- Guards the upper mouth of the hole through which a hi-hat clutch slides onto its pull rod.
- Seat: a 10 mm hole, 3.1 mm deep from the aluminium body's top face, with a 10.6 mm countersunk mouth. Only 0.9 mm of metal separates its floor from a cross hole, so it can't be deepened.
- Rod: 6 to 6.35 mm. Once clamped, it lies against one side of a 6.6 mm bore below, so its surface stands 3.3 mm from the axis. The bush must not touch it then.
- It takes knocks from above, and must stand rubbing from the rod's end whenever the clutch is fitted. It must stay in place without a further part.
- Sweat and spilled drinks; 6,000 a year.

A short ring that resists rubbing and turns easily suits C360 brass, nickel-plated. It is turned, knurled and drilled on the bar.

The knurl is 10.05 mm across, 0.05 mm over its seat, so its 36 teeth grip when the ring is pressed home. A small taper at the foot leads it in. The height of 3.3 mm leaves the top 0.2 mm proud of the body, so a knock from above meets brass first.

The bore is 7.2 mm. Its wall stands 3.6 mm from the axis and the clamped rod's surface 3.3 mm, which leaves 0.3 mm. The clutch is lowered over the rod, whose end comes up out of the 6.6 mm bore into this wider one and so finds no edge to catch on. A chamfer takes the sharp edge off the mouth, where the rod comes out.

The part in CadQuery (millimetres):

```python
"""Bush. Its top is at z = 0; it guards the mouth of the rod's hole."""

import cadquery as cq

PRESS = 0.05
BUSH_D = 10
BUSH_BORE = 7.2
BUSH_TEETH = 36
BUSH_H = 3.3  # it is pressed home on the seat's floor, above the cross hole


def turned(*points):
    """A revolve about z from its (radius, z) corners."""
    return cq.Workplane("XZ").polyline(points).close().revolve(360, (0, 0, 0), (0, 1, 0))


def knurl(d, teeth, height):
    """The grooves of a straight knurl."""
    depth = d / teeth
    groove = (
        cq.Workplane("XY")
        .polyline([(-depth, 0), (0.05, -depth - 0.05), (0.05, depth + 0.05)])
        .close()
        .extrude(-height)
        .val()
    )
    return (
        cq.Workplane("XY")
        .polarArray(d / 2, 0, 360, teeth)
        .eachpoint(lambda loc: groove.moved(loc))
    )


r, bore = (BUSH_D + PRESS) / 2, BUSH_BORE / 2
bush = turned(
    (bore + 0.2, 0), (bore, -0.2), (bore, -BUSH_H), (r - 0.3, -BUSH_H), (r, 0.5 - BUSH_H), (r, 0)
).cut(knurl(2 * r, BUSH_TEETH, BUSH_H))

result = bush
```
